- Links a crank bearing to the diaphragm of a vacuum pump. There is no pin at the top: the rod is fixed to the diaphragm and leans 2.8° each way.
- Datum: the bearing's centre, y up the rod, z along the shaft.
- Bearing: steel, 47 mm outside, 12 mm wide, inner ring 32 mm outside. It goes in from +z.
- Motor end at z = −10.5; counterweight at z = 16.
- Diaphragm: the underside of its middle lies at y = 76.5 and is flat out to 57 mm diameter. A shim 58 mm across, nominally 0.5 mm thick, lies beneath and needs backing.
- An M6 screw on the axis comes down through the diaphragm and reaches 13.2 mm into the rod.
- Load: 520 N pull, once a turn at 1,450 rpm, for at least 5,000 hours.
- The bearing end reaches an estimated 65 °C.
- 6,000 a year, two per pump.

The rod is pulled 1,450 × 60 × 5,000 = 435 million times between services, so I keep stress low and weight down. Die-cast A380 allows a hollowed shank at 6,000 a year; only the bearing seat, top face and thread are machined.

- **Shank:** 12 mm thick, with a 4 mm deep pocket in each side. The smallest section is about 130 mm², so the pull gives 520/130 = 4 MPa.
- **Eye:** 57 mm across and 16 mm wide. The seat is 46.965 mm, a 0.035 mm press. Aluminium outgrows steel by about 0.01 mm per metre and kelvin, so 45 K of warming costs 47 × 45 × 0.00001 = 0.021 mm. At the mean fit some grip remains, and retaining compound holds a looser pair.
- **Lip:** 42 mm bore, at the motor side. It stops the outer ring and clears the inner one.
- **Top:** a 58 mm face at y = 76 backs the whole shim, with 3.5 mm ribs beneath. A boss is tapped 15.5 mm deep for the M6 screw.

The part in CadQuery (millimetres):

```python
"""Connecting rod."""

import cadquery as cq

CORE_DRAFT, STOCK, WALL = 3, 0.4, 3.5  # die castings
TAP_DRILL = {6: 5}
RISER_H = 22.5
SHAFT_DROP = 60
BEARING_W = 12
BEARING_SEAT = 46.965
EYE_D, EYE_W, EYE_LIP, TABLE_D, ROD_TAPPED = 57, 16, 42, 60, 15.5
MIDDLE_T = 3
SPIGOT_H = 3.7
RIM_GAP = 1.6
SHIM_T = 0.5
PLY_Z = -SPIGOT_H - RIM_GAP / 2
REACH = SHAFT_DROP + RISER_H + PLY_Z  # from the rod's eye to the diaphragm's fabric
ROD_L = REACH - MIDDLE_T / 2 - SHIM_T


def turned(*points):
    """Revolves a section of (radius, z) points about Z."""
    return cq.Workplane("XZ").polyline(points).close().revolve(360, (0, 0, 0), (0, 1, 0))


def rod_casting():
    """The eye lies about Z and the rod points along Y."""
    arm = (
        cq.Workplane("XY")
        .polyline([(-12, 0), (12, 0), (9, ROD_L - 3), (-9, ROD_L - 3)])
        .close()
        .extrude(6, taper=CORE_DRAFT)
        .faces(">Z")
        .edges()
        .fillet(1)
    )
    pocket = (
        cq.Workplane(cq.Plane((0, 40, 6), (1, 0, 0), (0, 0, -1)))
        .placeSketch(cq.Sketch().rect(13, 30).vertices().fillet(3))
        .extrude(4, taper=5)
        .faces("<Z")
        .edges()
        .fillet(1)
    )
    eye = (
        cq.Workplane("XY")
        .circle(EYE_D / 2)
        .extrude(EYE_W / 2, taper=CORE_DRAFT)
        .faces(">Z")
        .edges()
        .fillet(1)
    )
    web = (
        cq.Workplane("XY")
        .polyline([(0, ROD_L - 26), (TABLE_D / 2 - 4, ROD_L - 3), (4 - TABLE_D / 2, ROD_L - 3)])
        .close()
        .extrude(WALL / 2, taper=5)
    )
    body = arm.cut(pocket).union(eye).union(web).mirror("XY", union=True)

    r = TABLE_D / 2
    table = (
        cq.Workplane("XY", origin=(0, ROD_L, 0))
        .polyline([(0, 0), (r - 1, 0), (r, -1), (r, -3), (8, -4.5), (6.2, -6.5), (6.2, -19), (0, -19)])
        .close()
        .revolve(360, (0, 0, 0), (0, 1, 0))
    )
    lip = -BEARING_W / 2 + STOCK
    bore = turned((0, -EYE_W / 2), (EYE_LIP / 2 - 0.15, -EYE_W / 2), (EYE_LIP / 2, lip), (0, lip))
    return body.union(table).cut(bore)


top = cq.Workplane("ZX", origin=(0, ROD_L, 0))
thread = top.circle(6 / 2).extrude(-ROD_TAPPED)
drilled = top.circle(TAP_DRILL[6] / 2).extrude(-(ROD_TAPPED + 1.5))

r, mouth = BEARING_SEAT / 2, EYE_W / 2
seat = turned((0, -BEARING_W / 2), (r, -BEARING_W / 2), (r, mouth - 0.5), (r + 0.5, mouth), (0, mouth))  # seat of bearing 6005

result = rod_casting().cut(thread).cut(drilled).cut(seat)
```
